The front of a mower's deck must let standing weeds in and keep stones from flying out. A hanging barrier closes the opening between the deck's front lip and the level of its side walls' lower edge.

- Lip: flat steel, 890 wide, with six M6 bolts in a row, 146.7 apart and centred.
- A steel strip 880 × 22, centred on the bolts, clamps the barrier against the lip.
- The side walls' lower edge lies 65 below the bolts.
- Weeds up to a metre high push in at 4 km/h. They must be able to part the barrier, which must then fall back by itself.
- Blade tips throw stones at up to 78 m/s.
- Sun, wet grass, −20 to 40 °C.
- 300 a year, replaceable with a spanner.

Rubber bends for the weeds, falls back and takes the sting out of a stone, where a steel flap would dent and rattle. The curtain is cut from 5 mm natural rubber sheet, 880 × 76 mm, with six 6.6 mm holes. Plain natural rubber cracks in sun and ozone where it bends, so the sheet must be a black grade with antiozonant.

Its upper edge is level with the clamping strip's, 11 mm above the bolts. Its lower edge hangs level with the side walls, 65 mm below them.

Five slits divide it into six flaps, one to each bolt, so that a stem lifts one flap and not the whole curtain. The slits are 5 mm wide with round ends, where a tear would otherwise start. They stop 15 mm below the bolts, 4 mm under the strip, which leaves an unbroken band to clamp.

The slits are also the way out for a small stone, so this piece has to prove itself in a thrown-object test.

The part in CadQuery (millimetres):

```python
"""Front curtain."""

import cadquery as cq

CLEAR = {3: 3.4, 4: 4.5, 5: 5.5, 6: 6.6, 8: 9, 10: 11, 12: 13}  # clearance holes, ISO 273
DECK_LOW = 38
CURTAIN_T = 5
STRIP_W = 22
CURTAIN_BOLT_Z = 103
CURTAINS = {"rear": (550, 4), "front": (880, 6)}  # width and number of bolts


def curtain_bolts(curtain):
    """About the middle of the row."""
    width, flaps = CURTAINS[curtain]
    return [((k + 0.5) * width / flaps - width / 2, 0) for k in range(flaps)]


def make_front_curtain():
    """Rubber sheet; the front one is slit into flaps that let the weeds in."""
    (width, flaps), bolts = CURTAINS["front"], curtain_bolts("front")
    low, high = DECK_LOW - CURTAIN_BOLT_Z, STRIP_W / 2
    return (
        cq.Workplane("XY")
        .moveTo(0, (low + high) / 2)
        .rect(width, high - low)
        .extrude(CURTAIN_T)
        .edges("|Z")
        .fillet(3)
        .pushPoints(bolts)
        .circle(CLEAR[6] / 2)
        .cutBlind(CURTAIN_T)
        .pushPoints([(x + width / flaps / 2, low) for x, _ in bolts[:-1]])
        .slot2D(100, 5, 90)
        .cutBlind(CURTAIN_T)
    )


result = make_front_curtain()
```
